The battery of a combat robot drops out through an opening in the floor plate, to be charged after each bout. The opening needs a cover that also carries the pack.

With the opening's centre as datum and the plate's underside as z = 0:

- The opening is 28.4 × 59.4 mm with 2 mm corners, its long side along y.
- M3 threads wait above the plate at y = ±35, behind 3.4 mm holes.
- The pack is 27 × 58 × 30 mm and weighs 96 g. Its lower face rests at z = 0, and foam above it, squeezed from 11.5 to 9 mm, presses it down.
- The floor is at least 15 mm below.
- Landings reach 10 g. The robot lies on either face and is short of weight allowance.
- The cover comes off in the pits with one hand tool.

Build rate: three a year.

The pack must rest level with the plate's underside, so the hatch is a flat sheet screwed on from below with nothing standing up into the bay. Phenolic laminate is light and does not conduct next to a lithium pack. It is routed to outline in one set-up.

The sheet measures 33.4 × 64.4 mm, which laps the opening by 2.5 mm all round. Only the two screws need more length, so ears of 4 mm radius surround them at y = ±35 and the rest stays short. Inside corners have a 2 mm radius for the router.

At 10 g the pack pushes with 0.096 × 98 = 9.4 N. Spread over the 70 mm between screws, that bends a 2 mm sheet with about 82 / 22 = 3.7 MPa, so there is a wide reserve for the foam's pressure. Two M3 screws in 3.4 mm holes keep the change quick.

CAD program (CadQuery, mm):

```python
"""Battery hatch, drawn with its lower face at z = 0. Fitted, it sits 2 mm lower, with its upper face against the plate's underside."""

import cadquery as cq

CLEAR = {2: 2.2, 2.5: 2.9, 3: 3.4, 4: 4.5}  # clearance holes
CORNER_R = 2
PACK_PLAY = 0.7
PACK = (27, 58, 30)
PACK_BAY = tuple(size + 2 * PACK_PLAY for size in PACK[:2])
HATCH_T, HATCH_LAP, HATCH_SCREW_AT, HATCH_EAR_R = 2, 2.5, 35, 4  # the pack goes in from below, and the top plate stays on

ears = (
    cq.Workplane("XY")
    .slot2D(2 * (HATCH_SCREW_AT + HATCH_EAR_R), 2 * HATCH_EAR_R, 90)
    .extrude(HATCH_T)
)

hatch = (
    cq.Workplane("XY")
    .rect(*(size + 2 * HATCH_LAP for size in PACK_BAY))
    .extrude(HATCH_T)
    .union(ears)
    .edges("|Z")
    .filter(lambda e: abs(e.Center().y) < HATCH_SCREW_AT - 1)
    .fillet(CORNER_R)
    .faces(">Z")
    .workplane(origin=(0, 0, HATCH_T))
    .pushPoints([(0, -HATCH_SCREW_AT), (0, HATCH_SCREW_AT)])
    .hole(CLEAR[3])
)

result = hatch
```
